A jewelry chest needs a floor panel that ties its plinth together and is the running surface for the lowest drawer. Positions are from the chest's centre plane and its rear face.

The panel lies in a recess 3 mm deep in three plinth strips. The recess's outer walls stand 113 mm either side of centre and 121 mm from the rear; its ledges are 5 mm wide, and the rear is open. The case's sides stand on the panel from 105 to 113 mm. Each has a tenon, 60 mm long and centred 63.5 mm from the rear, that passes the panel between 109 and 113 mm to reach the ledge. Radii of 2.5 mm at its root make it 65 mm long at the panel's upper face. The drawer weighs 3.75 N loaded and slides on two edges between 99 and 105 mm from centre. The sides' depth changes 0.9 mm a year, and the panel must not follow. Yearly need: 10,000.

Veneered plywood keeps its size when the humidity changes, so the base stays still while the case moves. At 3 mm it fills the recess flush. That is stiff enough, because the drawer's edges run within 9 mm of the side ledges and hardly bend the panel.

It is sawn to 225.4 x 120 mm. This leaves 0.3 mm at each side for the saw's tolerance, and the rear edge ends 1 mm inside the chest's rear face. One router setting then cuts a notch at each side, 70 mm long, so each tenon has 5 mm free at both ends of its tip, and about 1 mm where its root radii pass the notch's corners. The notch starts 108.8 mm from centre, 0.2 mm clear of the tenon, and its corners have the cutter's 2.5 mm radius. The same setting makes two pricks, 1.2 mm wide and 1 mm deep, in the underside. The panel is glued to the ledges bare, and centred to within 0.2 mm, because 0.3 mm to one side would press a notch 0.1 mm into its tenon. The tenons are then glued to the ledges in the notches, which must still be bare. Only after that is the panel lacquered, and waxed where the drawer runs.

The model, in OpenSCAD:

```openscad
// Bottom. Underside up, y from the back of the chest: notched for the sides' tenons, with its two pricks.

$fn = 96;

WIDTH = 240;
DEPTH = 128;
STRIP_W = 12;
CASE_W = 226;
CASE_D = 127;
BOARD_T = 8;
BOTTOM_T = 3;
JOINT = 4;  // depth of the sides' rebates and dadoes, which run through to the front edge
FIT = 0.2;  // gap between a notch and its tenon
SAW_ROOM = 0.3;  // at each cut edge of a plywood panel that is let in
TENON_W = 60;  // a stub tenon in the middle of each side's foot
CUTTER_R = 2.5;
REAR_SET = 1;  // the bottom ends short of the back's outer face
PRICK_X = 46;  // two pinholes in the underside
PRICK_Z = 39;
PRICK_D = 1.2;
PRICK_DEEP = 1;
LEDGE = STRIP_W - (WIDTH - CASE_W) / 2;  // width of the ledges in the plinth's recess
INNER_W = CASE_W - 2 * BOARD_T;
PANEL_W = INNER_W + 2 * JOINT;
BOTTOM_W = CASE_W - 2 * SAW_ROOM;
BOTTOM_D = DEPTH - STRIP_W + LEDGE - REAR_SET;
NOTCH_X = PANEL_W / 2 - FIT;  // in the bottom, round each tenon
NOTCH_L = TENON_W + 4 * CUTTER_R;
eps = 0.01;

module notches() {
    for (side = [-1, 1])
        translate([side * (NOTCH_X + BOARD_T / 2), CASE_D / 2])
            offset(r = CUTTER_R)
                offset(delta = -CUTTER_R)
                    square([BOARD_T, NOTCH_L], center = true);
}

module bottom() {
    difference() {
        linear_extrude(BOTTOM_T)
            difference() {
                translate([-BOTTOM_W / 2, REAR_SET])
                    square([BOTTOM_W, BOTTOM_D]);
                notches();
            }
        for (x = [-PRICK_X, PRICK_X])
            translate([x, PRICK_Z, BOTTOM_T - PRICK_DEEP])
                cylinder(d = PRICK_D, h = PRICK_DEEP + eps);
    }
}

bottom();
```
